A serving robot that drives at 0.8 m/s needs a soft skirt that passes a touch on to a switch strip, 10 mm high and 1.4 mm thick, round its front. Heights are from the floor. The body is an oval of 372 x 456 mm, and its wall lies 1.5 mm inside that line behind the strip. The wall starts at 33 mm and the strip at 38 mm. The steel bottom plate's underside is at 28 mm, with eight M4 threads 14 mm inside the oval: 52 mm from the centre line in front and 53 mm behind, and 112 mm ahead of and behind the axle on each side. Drive wheels drop out downward within 73 mm of the axle, and front casters swing in circles of 99 mm round points 82 mm to each side and 149 mm ahead. The skirt stays between 15 and 55 mm height and within 390 x 475 mm. 3,000 a year.

The strip must stay open until something touches the skirt, and then close at a light push. EPDM rubber, moulded as one closed ring, bends enough for that and can be stretched off its core.

The face stands up to 6 mm outside the oval and thins from about 4.7 mm to 1.5 mm at its top. Inside it, strip and air share 2.8 mm, so 1.4 mm of air is left. Six small ribs in the front half bear on the body below the strip and keep that gap; without them the skirt could sag onto the switch.

A 4 mm flange lies under the bottom plate, with a round pad at each of the eight screws. The 6.2 mm holes take metal collars, so that the screws don't crush the rubber. The flange is cut away beside the wheels and round the casters. The top edge also runs lower along the sides. At 24 mm, the underside clears door strips. This thin skirt senses a touch but absorbs little.

The part in CadQuery (millimetres):

```python
"""Bumper."""

import math
import cadquery as cq

BASE_A, BASE_B, BASE_N = 186, 228, 2.7  # half width, half length and fullness of the oval
NOSE_N = 2.55
SHELL_Z = 33
BUMPER_EDGE = [(260, 56), (104, 56), (92, 44), (-62, 44), (-74, 56), (-260, 56)]
BUMPER_EDGE_RADIUS = 6
BUMPER_FACE = [(-2.5, 24), (-4.6, 26), (-5.7, 29.5), (-6, 34), (-5.8, 42), (-4.9, 49), (-3, 54)]  # inset from the oval, z
BUMPER_INSIDE = [(-1.5, 54), (-1.2, 28)]
BUMPER_RIB_XS, BUMPER_RIB_Y, BUMPER_RIB_TOP = (40, 120), -110, 36  # ribs that bear on the body and keep the air between it and the switch strip
PLATE_T = 5
PLATE_Z = SHELL_Z - PLATE_T
BUMPER_SCREW_X, BUMPER_SCREW_Y, BUMPER_SCREW_INSET = 55, 116, 14
BUMPER_COLLAR = (6, 3.4, 0.8)  # diameter, length, flange: each screw clamps steel and squeezes the rubber 15%
FRONT_CASTER = (82, -149)  # x and y of the left front caster's swivel
CASTER_WELL = 110
SIDES = (1, -1)


def oval(a, b, n, front=None, count=24):
    """Points of the left half of a full oval, front to rear; front: (b, n) if that half differs."""
    points = []
    for k in range(count + 1):
        across, along = math.sin(math.pi * k / count), -math.cos(math.pi * k / count)
        length, power = front if front and along < 0 else (b, n)
        r = (abs(across) ** power + abs(along) ** power) ** (-1 / power)
        points.append((a * r * across * (0 < k < count), length * r * along))
    return points


def ring(half):
    """A closed curve through the points of its left half and their mirror images."""
    edges = []
    for points, way in (([cq.Vector(*p) for p in half], 1), ([cq.Vector(-p[0], *p[1:]) for p in half[::-1]], -1)):
        ends = [cq.Vector(way * abs(points[1].x), 0, 0), cq.Vector(-way * abs(points[-2].x), 0, 0)]
        edges.append(cq.Edge.makeSpline(points, ends, parameters=list(range(len(points))), scale=False))
    return cq.Wire.assembleEdges(edges)


def base_oval(inset):
    return oval(BASE_A - inset, BASE_B - inset, BASE_N, (BASE_B - inset, NOSE_N))


def base_ring(inset, z):
    return ring([(x, y, z) for x, y in base_oval(inset)])


def loft(sections, ruled=False):
    """A solid through the base's ovals, each given by its inset and z."""
    return cq.Workplane(obj=cq.Solid.makeLoft([base_ring(*p) for p in sections], ruled))


def on_oval(side, x=None, y=None, rear=True, out=0):
    """A point on the base's oval, given by x or by y, then moved out of the wall."""
    n = BASE_N if (rear if y is None else y > 0) else NOSE_N
    if y is None:
        y = BASE_B * (1 - (x / BASE_A) ** n) ** (1 / n) * (1 if rear else -1)
    else:
        x = BASE_A * (1 - (abs(y) / BASE_B) ** n) ** (1 / n)
    nx = side * (x / BASE_A) ** (n - 1) / BASE_A
    ny = math.copysign((abs(y) / BASE_B) ** (n - 1) / BASE_B, y)
    length = math.hypot(nx, ny)
    return side * x + out * nx / length, y + out * ny / length


BUMPER_SCREWS = [
    point
    for side in SIDES
    for way in SIDES
    for point in (
        on_oval(side, x=BUMPER_SCREW_X, rear=way > 0, out=-BUMPER_SCREW_INSET),
        on_oval(side, y=way * BUMPER_SCREW_Y, out=-BUMPER_SCREW_INSET),
    )
]
BUMPER_RIBS = [
    point
    for side in SIDES
    for point in (
        *(on_oval(side, x=x, rear=False, out=0.5) for x in BUMPER_RIB_XS),
        on_oval(side, y=BUMPER_RIB_Y, out=0.5),
    )
]


def make_bumper():
    """A rubber skirt; its flange is screwed under the bottom plate."""
    low = BUMPER_FACE[0][1]

    # skirt and flange
    part = (
        loft(BUMPER_FACE[:4])
        .union(loft(BUMPER_FACE[3:]))
        .cut(loft(BUMPER_INSIDE, ruled=True))
        .cut(loft([(12, PLATE_Z), (12.1, low)], ruled=True))
    )

    # screw bosses
    bosses = cq.Workplane("XY", origin=(0, 0, low)).pushPoints(BUMPER_SCREWS).circle(13 / 2).extrude(PLATE_Z - low)
    part = part.union(bosses)

    # ribs
    rib = (
        cq.Workplane("XZ")
        .polyline([(0, PLATE_Z - 1), (2.6, PLATE_Z - 1), (2.2, SHELL_Z + 1), (1.3, BUMPER_RIB_TOP), (0, BUMPER_RIB_TOP)])
        .close()
        .revolve(360, (0, 0, 0), (0, 1, 0))
    )
    for x, y in BUMPER_RIBS:
        part = part.union(rib.translate((x, y, 0)))

    # top edge, lower along the sides
    above = (
        cq.Workplane("YZ")
        .polyline([*BUMPER_EDGE, (-260, 100), (260, 100)])
        .close()
        .extrude(300, both=True)
        .edges("|X")
        .edges("<Z")
        .fillet(BUMPER_EDGE_RADIUS)
    )
    part = part.cut(above)

    # room for the wheels and the front casters
    part = part.cut(cq.Workplane("XY").box(2 * 178, 2 * 74, 40, centered=(True, True, False)))
    x, y = FRONT_CASTER
    wells = cq.Workplane("XY").pushPoints([(side * x, y) for side in SIDES]).circle(CASTER_WELL / 2).extrude(40)
    part = part.cut(wells)

    # holes for the screws' collars
    holes = cq.Workplane("XY").pushPoints(BUMPER_SCREWS).circle((BUMPER_COLLAR[0] + 0.2) / 2).extrude(40)
    return part.cut(holes)


result = make_bumper()
```
